Two of these a rack, 3,000 a year, tie the front ends of a wall rack's arms together, one at the bottom and one turned over at the top. From the front edge (y), the centre line (x) and the arms' outer faces (z), the arms offer flanges up to z 4 and webs at x ±254 whose edge climbs at 51° from z 18 at the front to z 52.2, with 6.6 holes for M6 at y 9, z 16 and y 58, z 43 in the webs and at x ±203, y 27 and 52 in the flanges; their tubes start at y 120. A gate turns on pins at x ±242, y 40, with its underside at z 57.2, square heels that reach 9.9 round the pin at z 53.2, bosses of 14 diameter down to z 48.2, and tails at z 43 to 57 that must stop at y 112; ramps welded in at x 200.5 to 250 pass 760 N down and 1.4 kN sideways into one end.

It has to be a beam, a stop and a bolting face at once, so it is a tray: 4 mm S355, laser cut, with four bends. The floor lies on the arms' flanges and the end flanges stand against their webs.

The back rises to z 58 with its front face at y 112, so it meets the tails over their full height and stiffens the tray. It can stand higher than the gate's underside because it lies behind the gate. The front lip rises only to z 33, under everything that swings over it, and is 400 long, which leaves the ends free for the ramps. Slots at its ends relieve the bend.

The pin is 8 mm from the end flange and the heel reaches 9.9, so the flange is cut down to 46.2 there: 7 below the heel and 2 below the boss. The eight M6 threads have four pitches in the sheet, and are drilled and tapped in a jig after welding, which would pull them out of place.

The model, in OpenSCAD:

```openscad
// Cross-member. A tray with a low front lip, a back, and end flanges shaped like the arms' tips; tapped for the frame bolts.

$fn = 96;
eps = 0.01;

WIDTH = 516;
HEIGHT = 914.4;
T = 4;
GATE_H = 800;
GAP = 5;
NOSE = 18;
SLOPE = 51;
LIP_H = 33;
LIP_L = 400;
PIN_Y = 40;
MEMBER_W = 116;
BACK_H = 58;  // the gate's tails swing inside the back, which is the shut stop
M6 = 6;
FLAT = (HEIGHT - GATE_H) / 2 - GAP;
MEMBER_L = WIDTH - 2 * T;
SIDE_BOLTS = [[9, 16], [58, 43]];
FLANGE_BOLTS = [27, 52];
BOLT_INSET = 55;
BOSS_H = 9;
TOP_PLAY = 2;
RELIEF_TO = 48;  // the end flanges are cut down to RELIEF_H as far back as this y, so that the gate's heels swing over them
RELIEF_H = FLAT + GAP - TOP_PLAY - BOSS_H;
END_EDGE = [
    [0, NOSE],
    [(RELIEF_H - NOSE) / tan(SLOPE), RELIEF_H],
    [RELIEF_TO, RELIEF_H],
    [RELIEF_TO + FLAT - RELIEF_H, FLAT]
];

floor = 1.5 * T;
back = MEMBER_W - T / 2;
end = (MEMBER_L - T) / 2;
bolt_x = WIDTH / 2 - BOLT_INSET;

// Section of a bent sheet, from its middle line: down from top to the corner, then level to stop.
module bent(t, top, corner, stop) {
    x = corner[0];
    y = corner[1];
    side = t * sign(stop - x);
    outer = x - side / 2;
    inner = x + side / 2;
    bend = x + 1.5 * side;
    under = y - t / 2;
    over = y + t / 2;
    bend_top = y + 1.5 * t;
    step = 360 / $fn;

    polygon(concat(
        [[outer, top]],
        [for (a = [0 : step : 90]) [bend - 2 * side * cos(a), bend_top - 2 * t * sin(a)]],
        [[stop, under], [stop, over]],
        [for (a = [0 : step : 90]) [bend - side * sin(a), bend_top - t * cos(a)]],
        [[inner, top]]
    ));
}

// Extrudes a section drawn in y and z along x, centred.
module along_x(length) {
    rotate([90, 0, 90])
        linear_extrude(length, center = true)
            children();
}

module end_cuts() {
    along_x(2 * MEMBER_L) {
        polygon(concat(END_EDGE, [
            [RELIEF_TO + FLAT - RELIEF_H, FLAT + eps],
            [-eps, FLAT + eps],
            [-eps, NOSE]
        ]));
        for (p = SIDE_BOLTS)
            translate(p)
                circle(d = M6);
    }
}

module front() {
    translate([-LIP_L / 2, -eps, 0])
        cube([LIP_L, 2 * T + eps, 2 * T + eps]);
}

module slots() {
    linear_extrude(2 * T + eps)
        for (x = [-(LIP_L + T) / 2, (LIP_L + T) / 2])
            hull()
                for (y = [-2.5 * T, 2.5 * T])
                    translate([x, y])
                        circle(d = T);
}

module member() {
    difference() {
        translate([0, MEMBER_W - 2 * T, 0])
            rotate([90, 0, 0])
                linear_extrude(MEMBER_W - 2 * T)
                    for (m = [0, 1])
                        mirror([m, 0])
                            bent(T, FLAT, [-end, floor], 0);

        end_cuts();

        // bend reliefs
        front();
        slots();
    }
}

module lip() {
    along_x(LIP_L)
        bent(T, LIP_H, [T / 2, floor], PIN_Y);
}

module back_sheet() {
    along_x(MEMBER_L - 4 * T)
        bent(T, BACK_H, [back, floor], PIN_Y);
}

difference() {
    union() {
        member();
        lip();
        // back
        back_sheet();
    }

    for (y = FLANGE_BOLTS, x = [-bolt_x, bolt_x])
        translate([x, y, T - eps])
            cylinder(d = M6, h = T + 2 * eps);
}
```
